Design the beam along the middle of a roller bed on which two ice stocks, 10 kg together, are rolled and set down by hand. It fits between two cross members 520 mm apart, which take M8 fasteners 20 mm either side of the centre line and 20 below the top. A shoved stock can pull the rear one away with 1,500 N. Measure from the front end, the centre line and the top. Six rollers a side, from 203 at a pitch of 57, a flap's pivots at 65, its stops at 90 and its switch at 142 sit on side faces 80 mm apart, 20 below the top. Two rubber strips lie on top, 20 either side of centre, from 235 to 475. The flap's 9.5 mm coil spring stands at 102, 20 toward the near side, its foot 12 down. An upright M12 sensor sits on the centre line at 360. One a year.

Nearly everything here hangs in a row 20 mm below the top or lies in a row 20 mm off centre. A 40 x 80 slotted profile laid flat has slots on exactly those lines, so rollers, pivots and rubber strips need no holes. It is 6063-T6, sawn to 520 mm.

Each end is tapped M8, 22 mm deep, in both cores, which are 40 mm apart. Their 6.8 mm bores are already the tapping size. A pull of 1,500 N is 750 N a screw, about 20 MPa in an M8.

Two holes remain. At 102 a 10 mm bore opens the lips of the near top slot, whose mouth is only 8.2, so that the spring can stand on the slot's floor. At 360 a 12.5 mm hole for the sensor goes through the middle, between the two slots and clear of both cores.

CAD program (FreeCAD, mm):

```python
"""Centre rail.

z runs from the front end to the rear, x up from mid-height (the top is x = 20), y from the centre line to the near side.
LENGTH and the values ending in _X count from a point 480 ahead of the front end.
"""

from math import cos, radians, sin, sqrt, tan

import FreeCAD as App
import Part
from FreeCAD import Vector

GRID = 40
HALF = GRID / 2
EDGE_R, WEB, DIE_R = 4, 1.5, 0.6
SLOT_MOUTH, SLOT_LIP, SLOT_WIDE, SLOT_SIDE, SLOT_DEEP = 8.2, 2.5, 23, 7.3, 12.25  # inside of the slot
SLOT_FLOOR = SLOT_WIDE - 2 * (SLOT_DEEP - SLOT_SIDE)
CORE_D, CORE_WALL, CORE_TAP = 6.8, 6.5, 22  # core bore, tapped M8 at the ends
LENGTH = 1040
MID_X = 460
TAIL_X = LENGTH - HALF
CENTRE_L = TAIL_X - MID_X - GRID
EYE_X = 840
EYE_M = 12
SPRING_X = 582
SPRING_POCKET = 10
X = Vector(1, 0, 0)


def outline(corners):
    """A polygon; the third number rounds that corner."""
    points = [Vector(x, y, 0) for x, y, radius in corners]
    rounds = []
    for i, (x, y, radius) in enumerate(corners):
        corner = points[i]
        back = (points[i - 1] - corner).normalize()
        ahead = (points[(i + 1) % len(points)] - corner).normalize()
        inward = (back + ahead).normalize()
        angle = back.getAngle(ahead) / 2
        reach = radius / tan(angle)
        rounds.append((corner + back * reach, corner + inward * (radius / sin(angle) - radius), corner + ahead * reach))
    edges = []
    for i, (start, middle, end) in enumerate(rounds):
        edges.append(Part.LineSegment(rounds[i - 1][2], start).toShape())
        edges.append(Part.Arc(start, middle, end).toShape())
    return Part.Face(Part.Wire(edges))


def mirrored(half):
    """The corners of one half, followed by their twins across the first axis."""
    return half + [(x, -y, r) for x, y, r in reversed(half)]


def placed(corners, end, turn):
    """Corners turned about a core bore; end is 1 for the core at +y, -1 for the one at -y."""
    c, s = cos(radians(turn)), sin(radians(turn))
    return [(end * (x * c - y * s), end * (x * s + y * c + HALF), r) for x, y, r in corners]


def slot():
    """The slot that opens toward +x, about the core bore."""
    return mirrored([
        (HALF, SLOT_MOUTH / 2, 2 * DIE_R),  # the lips are rounded where they meet the outer faces
        (HALF - SLOT_LIP, SLOT_MOUTH / 2, DIE_R),
        (HALF - SLOT_LIP, SLOT_WIDE / 2, DIE_R),
        (HALF - SLOT_SIDE, SLOT_WIDE / 2, DIE_R),
        (HALF - SLOT_DEEP, SLOT_FLOOR / 2, DIE_R),
    ])


def corner_void(outer_r):
    near, far = SLOT_WIDE / 2 + WEB, HALF - WEB
    return [(near, near, DIE_R), (far, near, DIE_R), (far, far, outer_r), (near, far, DIE_R)]


def section_80():
    """40 x 80, with six slots, two cores and a chamber between them."""
    core, waist = HALF - CORE_WALL, HALF - SLOT_WIDE / 2 - WEB
    neck = 2 * HALF - SLOT_SIDE - SLOT_WIDE / 2 - WEB * sqrt(2) - core
    quarter = [(HALF - WEB, waist, DIE_R), (neck + core - waist, waist, DIE_R), (neck, core, DIE_R)]
    voids = [outline(mirrored(quarter + [(-x, y, r) for x, y, r in reversed(quarter)]))]
    outer = []
    for end in (1, -1):
        voids.append(Part.Face(Part.Wire(Part.makeCircle(CORE_D / 2, Vector(0, end * HALF, 0)))))
        for turn in (180, 90, 0):
            if turn < 180:
                outer += placed([(HALF, HALF, EDGE_R)], end, turn)
                voids.append(outline(placed(corner_void(EDGE_R - WEB), end, turn)))
            outer += placed(slot(), end, turn)
    return outline(outer).cut(voids).Faces[0]


CORES_80 = [(0, -HALF), (0, HALF)]


def tap_cores(cores, length):
    return [Part.makeCylinder(4, CORE_TAP, Vector(x, y, z)) for x, y in cores for z in (0, length - CORE_TAP)]


SPRING_Z, EYE_Z, EYE_HOLE = SPRING_X - MID_X - HALF, EYE_X - MID_X - HALF, EYE_M + 0.5

rail = section_80().extrude(Vector(0, 0, CENTRE_L))
spring_pocket = Part.makeCylinder(SPRING_POCKET / 2, SLOT_SIDE + 1, Vector(HALF - SLOT_SIDE, HALF, SPRING_Z), X)
eye_hole = Part.makeCylinder(EYE_HOLE / 2, GRID + 2, Vector(-HALF - 1, 0, EYE_Z), X)
rail = rail.cut(tap_cores(CORES_80, CENTRE_L) + [spring_pocket, eye_hole])

result = rail
Part.show(result)
```
